Air or nitrogen enters a vacuum oven through a port low on its front. The port points straight out, where a hose would be knocked. This part turns the connection sideways, along the front.

Datum: the point where the tube bottoms in the port's fitting, 6.5 mm in front of the panel.

- The port's axis is square to the panel. The new connection must run level toward the oven's middle.
- Both ends enter compression fittings for 6.35 mm tube. Each nut reaches 15.2 mm from the tube's end, and the tube must be straight there.
- The outer fitting is a hexagon, 19 mm across flats. It must stay within 60 mm of the panel and leave room behind it for a spanner.
- The tube's outer end: at most 60 mm sideways from the port's axis.
- Gas: up to 0.35 bar, or vacuum.
- One per oven; 400 ovens a year.

One bend does the job, and a tube needs fewer joints than an elbow with two nipples. I use 304 tube, 6.35 mm outside with a 0.9 mm wall. It fits both compression fittings directly, and its bore of 4.55 mm is open to the gas. It is cut, deburred, bent and passivated.

The tube runs 38.5 mm out from the port, turns by 90° and runs 46.5 mm sideways, measured to the corner of its centre line. The outer fitting's axis is then 45 mm from the panel. Its corners reach 56 mm, inside the limit, and leave about 34 mm behind for a spanner.

The bend's radius is 14 mm on the centre line. That leaves 24.5 mm straight at the port and 32.5 mm at the outer end, so both nuts can slide on clear of the bend.

CAD program (OpenSCAD, mm):

```openscad
// Vent stub.

$fn = 96;

TUBE_D = 6.35;
TUBE_WALL = 0.9;
TUBE_R = 14;
TUBE_BORE = TUBE_D - 2 * TUBE_WALL;
BULKHEAD_HEX = 6.5;
VENT_STUB_Y = -45;
STUB_L = 46.5;
drop = -BULKHEAD_HEX - VENT_STUB_Y;  // from the datum, where the tube bottoms, to the axis of the sideways run
eps = 0.01;

// Round bar along the tube's path, lengthened by extra at both ends
module bent_rod(d, extra = 0) {
    // level, straight out from the port
    translate([0, extra, 0])
        rotate([90, 0, 0])
            cylinder(d = d, h = drop - TUBE_R + extra);

    // bend
    translate([-TUBE_R, -drop + TUBE_R, 0])
        rotate([0, 0, -90])
            rotate_extrude(angle = 90)
                translate([TUBE_R, 0])
                    circle(d = d);

    // out to the open end
    translate([-TUBE_R, -drop, 0])
        rotate([0, -90, 0])
            cylinder(d = d, h = STUB_L - TUBE_R + extra);
}

difference() {
    bent_rod(TUBE_D);
    bent_rod(TUBE_BORE, eps);
}
```
